A servo's lead leaves through its end wall, and this piece closes the hole and takes the pull. Measure x outward from the inner face of the opening. The opening is 6.2 wide and 3.2 high and runs to x = 2.3, or to 2.1 in its lower half. It is split across its height, and the two halves are drawn together by the case screws. The lower half bears on the neck over its full width. The upper half does so only from x = 1.3 outward; further in it is three ribs, 0.9 wide and 2.3 apart centre to centre, that press down on the neck. The lead is three round 1.4 mm wires side by side, 4.2 mm wide in all. A circuit board's edge is at x = -1.3, and outside there is free room to x = 7. A 20 N pull on the lead must not reach the solder joints inside, and the wires shouldn't kink at the wall. Dry air, -20 to 60 C. The plug is already on the lead's far end; the wires are threaded through before they are soldered to the board. 100,000 a year.

The screws already close the opening, so I let that movement grip the wires. The neck is 0.2 mm larger than the opening on every side. As the halves close they squeeze it, and it squeezes the lead. The slot is 4.2 mm wide but only 1.2 high, 0.1 mm a side tighter than the wires. I estimate a grip of about 30 N over the 2.3 mm neck, to be tested in the real opening, ribs and all, against the 20 N asked.

That needs a soft, springy material. TPE is one, and it can be injection moulded like the rest of a small plastic product. A slide cores the slot.

Flanges 0.9 mm thick stand 0.6 mm past the opening on both faces, to keep the grommet from being pulled through. The inner one stays 0.4 mm clear of the board. Outside, a 3 mm tapered boot ends at x = 6.2 and spreads the bend of the wires.

The part in CadQuery (millimetres):

```python
"""Grommet. Along x, from the inner end of its neck. The case screws draw the jaws onto the neck, which then grips the lead with about 30 N."""

import cadquery as cq

WIRE_D = 1.4
NOTCH_W, NOTCH_H, SQUEEZE, FLANGE, FLANGE_T, BOOT_L = 6.2, 3.2, 0.2, 0.6, 0.9, 3.0
NECK_L, WIRE_GRIP = 2.3, 0.1  # the grommet's slot is WIRE_GRIP a side thinner than the wires


def rounded_notch(more, radius):
    return cq.Sketch().rect(NOTCH_W + more, NOTCH_H + more).vertices().fillet(radius)


def grommet_slot():
    return cq.Workplane("YZ").slot2D(3 * WIRE_D, WIRE_D - 2 * WIRE_GRIP)


grommet = cq.Workplane("YZ").placeSketch(rounded_notch(2 * SQUEEZE, 0.5)).extrude(NECK_L)
for x in (-FLANGE_T, NECK_L):
    flange = (
        cq.Workplane("YZ", origin=(x, 0, 0))
        .placeSketch(rounded_notch(2 * FLANGE, 0.5))
        .extrude(FLANGE_T)
    )
    grommet = grommet.union(flange)

boot = (
    cq.Workplane("YZ", origin=(NECK_L + FLANGE_T, 0, 0))
    .placeSketch(
        rounded_notch(0.4, 1),
        rounded_notch(-0.2, 1).moved(cq.Location((0, 0, BOOT_L))),
    )
    .loft(ruled=True)
)
grommet = grommet.union(boot)
grommet = grommet.cut(grommet_slot().extrude(NECK_L + FLANGE_T + BOOT_L, both=True))

result = grommet
```
